- Seals the flat lid of a gripper's vacuum box to its tray, at 0.4 bar below the room.
- Datum: the box's centre, x along its length.
- Lid and tray: 450 × 240, corner radius 14. The tray's rim is 14 wide.
- Eight M6 screws go through the rim at x ±84 and ±205, y ±113.
- Inside, level with the rim, stand four round bosses, 22 across, at (±118, ±35), each with an M8 screw. Two more, 26 across, at (±150, 0), carry 12 mm sensor barrels. Air must not leak in along any of these.
- Openings in the lid to keep free: 32 mm at (−25, 82) and 10 mm at (84, −88).
- The box is opened for cleaning, and nothing loose should get lost.
- 300 a year.

Separate rings for six bosses would be mislaid at the first cleaning, so one sheet seals everything. It is cut from 1 mm NBR on a steel-rule die, which is cheap enough for 300 a year. Tightened, it settles to about 0.8, enough to take up the unevenness of two milled faces.

The outline matches the lid. Three windows open the inside: a middle one 214 × 212, and one 48 × 212 at each end. The two webs left between them are 56 wide and cover every boss. They hold the shape of a large, floppy frame as well. Both openings in the lid fall in the middle window, and air from the ends passes beneath the webs.

Holes are 6.6 for the rim's screws, 9 for the M8 and 13.5 for the sensors. Beside each rim screw 3.7 mm of rubber remains on either side. The windows' corners are rounded 8, so that they do not tear.

The part in build123d (millimetres):

```python
"""Tray gasket."""

import math
from build123d import *

CLEAR = {3: 3.4, 4: 4.5, 5: 5.5, 6: 6.6, 8: 9, 10: 11, 12: 13.5, 16: 17.5, 20: 24}
GASKET_T = 1
POSTS = (236, 70)
POST_BOSS_D = 22
LID = (450, 240, 8)
TRAY_RIM = 14
TRAY_SCREW_X = (-205, -84, 84, 205)
LID_R, WINDOW_CORNER = 14, 8
SENSOR_X = 150
SENSOR_D = 12
SENSOR_BOSS_D = 26


def polar(r, angle):
    return r * math.cos(math.radians(angle)), r * math.sin(math.radians(angle))


def circle_of(d, count, start=0):
    return [Pos(*polar(d / 2, start + 360 * k / count)) for k in range(count)]


def corners_of(length, width):
    return [Pos(x * length / 2, y * width / 2) for x in (-1, 1) for y in (-1, 1)]


def holed(places, d):
    with Locations(places):
        Circle(d / 2, mode=Mode.SUBTRACT)


POSTS_AT = corners_of(*POSTS)
TRAY_SCREWS = [Pos(x, y * (LID[1] - TRAY_RIM) / 2) for x in TRAY_SCREW_X for y in (-1, 1)]
SENSORS_AT = circle_of(2 * SENSOR_X, 2)


def gasket_windows():
    """Middle and length of each; the two webs between them seal round the posts' screws and the sensors."""
    start, end = SENSOR_X + SENSOR_BOSS_D / 2, LID[0] / 2 - TRAY_RIM
    return [(0, POSTS[0] - POST_BOSS_D), *((way * (start + end) / 2, end - start) for way in (-1, 1))]


with BuildPart() as gasket:
    with BuildSketch():
        RectangleRounded(*LID[:2], LID_R)
        for x, length in gasket_windows():
            with Locations((x, 0)):
                RectangleRounded(length, LID[1] - 2 * TRAY_RIM, WINDOW_CORNER, mode=Mode.SUBTRACT)
        holed(POSTS_AT, CLEAR[8])
        holed(TRAY_SCREWS, CLEAR[6])
        holed(SENSORS_AT, CLEAR[SENSOR_D])
    extrude(amount=GASKET_T)

result = gasket.part
```
